The vacuum valve on a glass lifter's boom must stay locked at "suck" until the operator pulls a knob. Taking the valve's shaft as datum, an index plunger (M16 x 1.5 body with 16 mm of thread, 10 mm pin) has to stand parallel to the shaft, 30 mm behind it at the same height, and enter a 6 mm steel sector that turns with the lever; this piece holds the plunger from a steel boom cheek whose outer face lies 3 mm outside the sector's, and whose flat begins 68 mm below the shaft and ends there 12 mm behind it. Allow for 200 N of hand force on the lever at 94 mm radius, outdoor use and 300 pieces a year.

Hand force puts 200 × 94 / 30 = 630 N on the lock pin, which is little for steel. The thread sets the thickness: 15 mm of S355 plate holds nearly all of the plunger's 16 mm, so no boss has to be welded on.

Because the ear is welded flat on the cheek's outer face, the sector passes behind it with the 3 mm gap that is already there. The cheek ends forward of the plunger, so the ear has a cranked shape. Its foot sits at the top of the cheek, 16 to 56 mm ahead of the plunger's axis, and the neck leans back and rises to it. The head is 32 mm wide and leaves 8 mm of metal at each side of the thread.

The profile is laser cut with rounded corners, and the thread is drilled and tapped in a jig.

The model, in CadQuery:

```python
"""Valve ear. Stands on the left cheek; the lever's sector passes between it and the boom.
The origin is the boom's pivot, x points to the rear and y up, and the valve's shaft is at (VALVE_Y, VALVE_Z). z = 0 lies on the cheek's outer face, and z points outward."""

import cadquery as cq

BOOM_W = 155
OUTER = 120
BOOM_TOP = BOOM_W + OUTER / 2
VALVE_EAR_T = 15
VALVE_Y = 68
VALVE_Z = BOOM_TOP + 21
VALVE_LOCK_R = 30
PLUNGER_M = 16

y = VALVE_Y + VALVE_LOCK_R
# corners (u, v, radius)
corners = [
    (y - 56, 135, 5),
    (y - 16, 135, 5),
    (y + 16, 205, 30),
    (y + 16, VALVE_Z + 17, 14),
    (y - 16, VALVE_Z + 17, 14),
    (y - 16, 215, 30),
    (y - 56, 165, 5),
]

plate = cq.Workplane("XY").polyline([(u, v) for u, v, r in corners]).close().extrude(VALVE_EAR_T)
for u, v, r in corners:
    plate = plate.edges(cq.selectors.NearestToPointSelector((u, v, VALVE_EAR_T / 2))).fillet(r)

result = plate.faces(">Z").workplane(origin=(y, VALVE_Z, 0)).hole(PLUNGER_M)  # M16 x 1.5
```
